The base carries a floor-mounted welding robot and holds its waist reducer. Measured from the floor on the waist axis, with x forward, four M16 anchors stand on a 260 mm square; the reducer's 140 mm output sits at z = 185 and takes twelve M8 screws from below, in three groups 120° apart, each with three on radius 53, 17° apart, and one on radius 37 in line with the middle one. Seen from above and counted anticlockwise from x, the middle screws are at 88°, −32° and −152°, and an 8 mm diamond pin at 54° on radius 53 clocks the output. A cable sleeve of 25 mm rolls round the axis at radius 110, from z = 34 to 205, under a head whose rim turns above z = 180; a connector plate of 172 x 118 mm closes the back at x = −255, centred at z = 68, and a 20 mm stop pin stands at x = −172 on a face at z = 139. In an overrun the head strikes this pin, which bends at about 20 kN; that is 3,400 N m about the waist. Grease must drain from the reducer at radius 28, at −120°. There too a steel tray, on two M4 screws at z = 173, bears the sleeve's upper run; a clip at 150°, screwed on from below, holds its lower end. The arm applies 1,250 N m about the waist and about 1,400 N m in tilting; 1,000 are needed a year, for dusty welding cells.

Weight does no harm on the floor, so I choose grey iron, sand cast and milled: it is stiff, and cores form the cable ring and connector box in one piece. A central pedestal with walls of about 12 mm carries the reducer. The drum outside it has walls of about 10 mm, and the cable loop rolls between them.

The reducer sits in a 5 mm deep pilot, and its screws clamp 27 mm of iron from seats inside the hollow pedestal. The foot is 300 mm square and 22 mm thick, spot-faced to 20 mm round the 18 mm anchor holes.

A rib 40 mm wide bridges the cable ring. The grease drain, 10 mm across, falls through it at 4° to an M14 plug, so grease leaves without entering the cable space. The stop pin has a reamed socket 31 mm deep. A 10 mm hole below opens into the connector box, so a bent pin can be pressed out with a drift and a short jack; the 86 mm of height there leave no room to swing a hammer. The pilot, foot, stop seat, tray seat and connector face are milled; most of the outside stays cast and painted.

The model, in CadQuery:

```python
"""Base."""

from math import cos, hypot, radians, sin, tan
import cadquery as cq

DRAFT = 1.5
STOCK = 3
LEAD_IN = 0.5
PITCH = {3: 0.5, 4: 0.7, 5: 0.8, 6: 1, 8: 1.25, 10: 1.5, 12: 1.75}
CLEAR = {3: 3.4, 4: 4.5, 5: 5.5, 6: 6.6, 8: 9}
HEAD = {3: 5.5, 4: 7, 5: 8.5, 6: 10, 8: 13, 12: 18}  # ISO 4762
WASHER = {3: (3.2, 9, 0.8), 5: (5.3, 10, 1), 6: (6.4, 11, 1.6), 8: (8.4, 15, 1.6)}  # ISO 7093, 7089, 7092 and 7092
DOWEL_L = {4: 12, 6: 16, 8: 20}
FINE = 1.5
MARK_W = 4
MAIN_OUT, MAIN_OUT_H, MAIN_OUTER, MAIN_INNER, MAIN_SPREAD, MAIN_OUT_SCREW = 140, 60, 53, 37, 17, 8
CLUSTER_ANGLE = 32
FOOT, FOOT_T, ANCHOR_PITCH, ANCHOR_D, ANCHOR_SEAT = 300, 20, 260, 18, 32
BASE_R, BASE_TOP, BASE_FLOOR, LOOP_R = 146, 177, 14, (82, 133)
BOX_X, BOX_Y, BOX_TOP, BOX_WALL = -255, 94, 135, 14
S_SEAT, PEDESTAL_R, PILOT_DEPTH, HUB_WALL = 245, 68, 5, 27
PEDESTAL_TOP = S_SEAT - MAIN_OUT_H + PILOT_DEPTH + STOCK
S_STOP_X, S_STOP_Z, DOWELS, DOWEL_D = -172, 139, (196, 274), 8
STOP_PIN = 20
STOP_SOCKET = 32
KNOCK_OUT = 10
DRAIN_ANGLE, DRAIN_Z, DRAIN_SLOPE, DRAIN_THREAD, DRAIN_PLUG, DRAIN_WELL, DRAIN_WAY = -120, 160, 4, 14, 10, 10, 10
CLIP_ANGLE = 150
CLIP_R = 110
CLIP_SINK = 9
RIB_W = 40
TRAY_Z = 173
TRAY_SEAT = (82, 127, -32, 32)
TRAY_SCREWS = ((99, 12), (117, -12))
PANEL_Z = 68
PANEL_SCREWS = (158, 104)
EARTH_AT, EARTH_SEAT = (66, 0, -20), 20
GREASE_AT = (-14, -24)


def lift(z):
    return cq.Location((0, 0, z))


def turn(axis, angle):
    return cq.Location((0, 0, 0), axis, angle)


AHEAD = cq.Plane.named("YZ").location
DOWN = turn((1, 0, 0), 180)
S_OUTPUT = lift(S_SEAT) * DOWN * turn((0, 0, 1), DRAIN_ANGLE)
PANEL_FACE = cq.Location((BOX_X, 0, PANEL_Z)) * turn((0, 0, 1), 180) * AHEAD
EARTH = PANEL_FACE * cq.Location(EARTH_AT)
STOP = cq.Location((S_STOP_X, 0, S_STOP_Z))


def on(face):
    return cq.Workplane(cq.Plane(face))


def polar(r, angle):
    return r * cos(radians(angle)), r * sin(radians(angle))


def corners_of(size):
    return [(i * size[0] / 2, j * size[1] / 2) for i, j in ((-1, -1), (1, -1), (1, 1), (-1, 1))]


def clusters():
    """Output screws of a cycloidal reducer: four between each two of its three crankshafts."""
    cluster = ((MAIN_OUTER, -MAIN_SPREAD), (MAIN_OUTER, 0), (MAIN_OUTER, MAIN_SPREAD), (MAIN_INNER, 0))
    return [polar(r, CLUSTER_ANGLE + 120 * k + angle) for k in range(3) for r, angle in cluster]


def oblong(u0, u1, v0, v1, r):
    """A rectangle with round corners."""
    middle = ((u0 + u1) / 2, (v0 + v1) / 2)
    return cq.Sketch().push([middle]).rect(u1 - u0, v1 - v0).reset().vertices().fillet(r).reset()


def pad(shape, height, edge):
    """An outline raised with draft from the raw underside, its far edge rounded."""
    return on(lift(-STOCK)).placeSketch(shape).extrude(height, taper=DRAFT).faces(">Z").edges().fillet(edge)


def turned(*profile):
    """The body turned from points (r, z) or (r, z, corner radius)."""
    section = cq.Sketch().polygon([point[:2] for point in profile + profile[:1]])
    for r, z, size in (point for point in profile if len(point) == 3):
        section = section.reset().vertices(cq.selectors.NearestToPointSelector((r, z, 0))).fillet(size).reset()
    return cq.Workplane("XZ").placeSketch(section).revolve(360, (0, 0, 0), (0, 1, 0))


def holes(face, points, d, depth):
    """Flat-bottomed holes that go down from a face."""
    return on(face * lift(-depth)).pushPoints(points).cylinder(depth, d / 2, centered=(True, True, False))


def tapped(face, points, d, depth):
    """Blind threads; the core hole goes three pitches deeper and ends in the drill's point."""
    r, end = (d - PITCH[d]) / 2, -depth - 3 * PITCH[d]
    hole = turned((0, 0), (0, end - r * tan(radians(20))), (r, end), (r, -depth), (d / 2, -depth), (d / 2, 0)).val()
    return on(face).pushPoints(points).eachpoint(lambda at: hole.moved(at), True)


def drilled(face, d, depth):
    """A blind hole that ends in the point of a twist drill."""
    return turned((0, 0), (0, -depth - d / 2 * tan(radians(31))), (d / 2, -depth), (d / 2, 0)).val().moved(face)


def pilot_drill(d):
    return d - (0.2 if d < 13 else 0.5)


def reamed(face, d, depth=0):
    """A blind hole for half a dowel; the drill goes 1 deeper than the reamer."""
    depth = depth or DOWEL_L[d] / 2 + LEAD_IN
    return holes(face, [(0, 0)], d, depth).union(holes(face, [(0, 0)], pilot_drill(d), depth + 1))


def notch(face, inner, outer, depth):
    length = outer - inner + MARK_W
    return on(face * lift(-depth)).center((inner + outer) / 2, 0).slot2D(length, MARK_W).extrude(depth + 1)


def seat(face, d, depth):
    """A pilot bore or bearing seat with its lead-in."""
    return turned((0, 0), (0, -depth), (d / 2, -depth), (d / 2, -LEAD_IN), (d / 2 + LEAD_IN, 0)).val().moved(face)


def face_off(face, width, height, above=3 * STOCK):
    """Takes the stock off a face."""
    return on(face).box(width, height, above, centered=(True, True, False))


def hub_dowel():
    """The pilot centres a link on its reducer and a diamond pin clocks it; x points away from the axis, z into the reducer."""
    return turn((0, 0, 1), CLUSTER_ANGLE + 2 * MAIN_SPREAD) * cq.Location((MAIN_OUTER, 0, MAIN_OUT_H)) * DOWN


QUARTER = turn((0, 0, 1), 90)
DRAIN_R = hypot(*GREASE_AT)
RIB = turn((0, 0, 1), DRAIN_ANGLE)
DRAIN = RIB * cq.Location((BASE_R - 3, 0, DRAIN_Z)) * turn((0, 1, 0), DRAIN_SLOPE) * AHEAD
DRAIN_L = (BASE_R - 3 - DRAIN_R) / cos(radians(DRAIN_SLOPE))
DRAIN_WELL_DEPTH = S_SEAT - MAIN_OUT_H - DRAIN_Z - DRAIN_L * sin(radians(DRAIN_SLOPE))


def base_skin():
    drum = turned((0, -STOCK), (BASE_R, -STOCK), (BASE_R - 5, BASE_TOP, 3), (0, BASE_TOP))
    box = pad(oblong(BOX_X - 6, -80, -BOX_Y, BOX_Y, 10), BOX_TOP + STOCK, 5)
    # the seam where the connector box meets the drum
    seam = cq.selectors.BoxSelector((-BASE_R - 4, -100, -STOCK - 1), (-100, 100, BOX_TOP + 1), boundingbox=True)
    foot = pad(oblong(-FOOT / 2, FOOT / 2, -FOOT / 2, FOOT / 2, 16), FOOT_T + STOCK + 2, 3)
    pedestal = turned((0, BASE_TOP - 1), (LOOP_R[0] + 2, BASE_TOP - 1), (LOOP_R[0], PEDESTAL_TOP), (0, PEDESTAL_TOP))
    stop = turned((0, -1), (19, -1), (18, 2 * STOCK, 2), (0, 2 * STOCK)).translate((S_STOP_X, 0, BOX_TOP))
    return drum.union(box).edges(seam).fillet(6).union(foot).union(pedestal).union(stop)


def base_room():
    """The hollow of the pedestal, the ring in which the harness loops, and the connector box."""
    top, roof = PEDESTAL_TOP, S_SEAT - MAIN_OUT_H - HUB_WALL - 2
    hollow = turned((0, -40), (PEDESTAL_R + 2, -40), (PEDESTAL_R + 4, -STOCK), (PEDESTAL_R, roof, 5), (0, roof))
    ring = turned(
        (0, top),
        (LOOP_R[0] - 2, top, 2),
        (LOOP_R[0] + 2, BASE_FLOOR, 6),
        (LOOP_R[1] + 2, BASE_FLOOR, 6),
        (LOOP_R[1] - 3, BASE_TOP + 30),
        (0, BASE_TOP + 30),
    )
    box = (
        cq.Workplane("YZ", origin=(BOX_X - 20, 0, 0))
        .placeSketch(oblong(BOX_WALL - BOX_Y + 2, BOX_Y - BOX_WALL - 2, BASE_FLOOR + 2, BOX_TOP - BOX_WALL, 24))
        .extrude(-BOX_X - 70)
    )
    earth = on(EARTH * lift(-22)).center(9, 0).slot2D(36, 18).extrude(24)
    # the grease drain bridges the ring
    rib = (
        on(RIB * cq.Location((LOOP_R[0] - 7, 0, 0)) * AHEAD)
        .placeSketch(oblong(-RIB_W / 2, RIB_W / 2, DRAIN_Z - 14, TRAY_Z + STOCK, 3))
        .extrude(BASE_R - LOOP_R[0])
    )
    socket = turned((0, 0), (0, -STOP_SOCKET - 5), (20, -STOP_SOCKET - 5, 3), (22, 0)).translate((S_STOP_X, 0, S_STOP_Z))
    return hollow.union(ring).union(box).cut(earth).cut(rib).cut(socket)


floor = S_SEAT - MAIN_OUT_H
screws = [(x, -y) for x, y in clusters()]
anchors = corners_of((ANCHOR_PITCH, ANCHOR_PITCH))
clip = [polar(CLIP_R, CLIP_ANGLE)]
tray = on(RIB * lift(TRAY_Z)).placeSketch(oblong(*TRAY_SEAT, 10)).extrude(2 * STOCK)

base = (
    base_skin()
    .cut(base_room())
    .cut(face_off(DOWN, 600, 400))
    .cut(face_off(lift(floor + PILOT_DEPTH), 170, 170))
    .cut(seat(lift(floor + PILOT_DEPTH), MAIN_OUT, PILOT_DEPTH))
    .cut(holes(lift(floor), screws, CLEAR[8], floor))
    .cut(holes(lift(floor - HUB_WALL), screws, WASHER[8][1] + 1.5, 10))
    .cut(holes(lift(FOOT_T + 10), anchors, ANCHOR_SEAT, 10))
    .cut(holes(lift(FOOT_T), anchors, ANCHOR_D, FOOT_T))  # M16 anchors
    .cut(holes(lift(FOOT_T + 4), corners_of(DOWELS), DOWEL_D, FOOT_T + 4))
    .cut(face_off(STOP, 44, 44))
    .cut(seat(STOP, STOP_PIN, 1))
    .cut(reamed(STOP, STOP_PIN, STOP_SOCKET - 1))
    .cut(holes(STOP, [(0, 0)], KNOCK_OUT, STOP_SOCKET + 6))
    .cut(reamed(S_OUTPUT * hub_dowel(), MAIN_OUT_SCREW))
    .cut(holes(lift(floor), [polar(DRAIN_R, DRAIN_ANGLE)], DRAIN_WELL, DRAIN_WELL_DEPTH))
    .cut(drilled(DRAIN, DRAIN_WAY, DRAIN_L))
    .cut(drilled(DRAIN, DRAIN_THREAD - FINE, DRAIN_PLUG + 3 + 3 * FINE))
    .cut(holes(DRAIN, [(0, 0)], DRAIN_THREAD, DRAIN_PLUG + 3))
    .cut(holes(lift(CLIP_SINK), clip, HEAD[5] + 1.5, CLIP_SINK))
    .cut(holes(lift(BASE_FLOOR), clip, CLEAR[5], BASE_FLOOR))
    .cut(tray)
    .cut(tapped(RIB * lift(TRAY_Z), TRAY_SCREWS, 4, 9))
    .cut(notch(lift(BASE_TOP) * QUARTER, 126, BASE_R, 2))
    .cut(holes(EARTH * lift(STOCK), [(0, 0)], EARTH_SEAT, STOCK))
    .cut(tapped(EARTH, [(0, 0)], 5, 11))
    .cut(face_off(PANEL_FACE, 220, 160))
    .cut(tapped(PANEL_FACE, corners_of(PANEL_SCREWS), 5, 11))
)

result = base
```
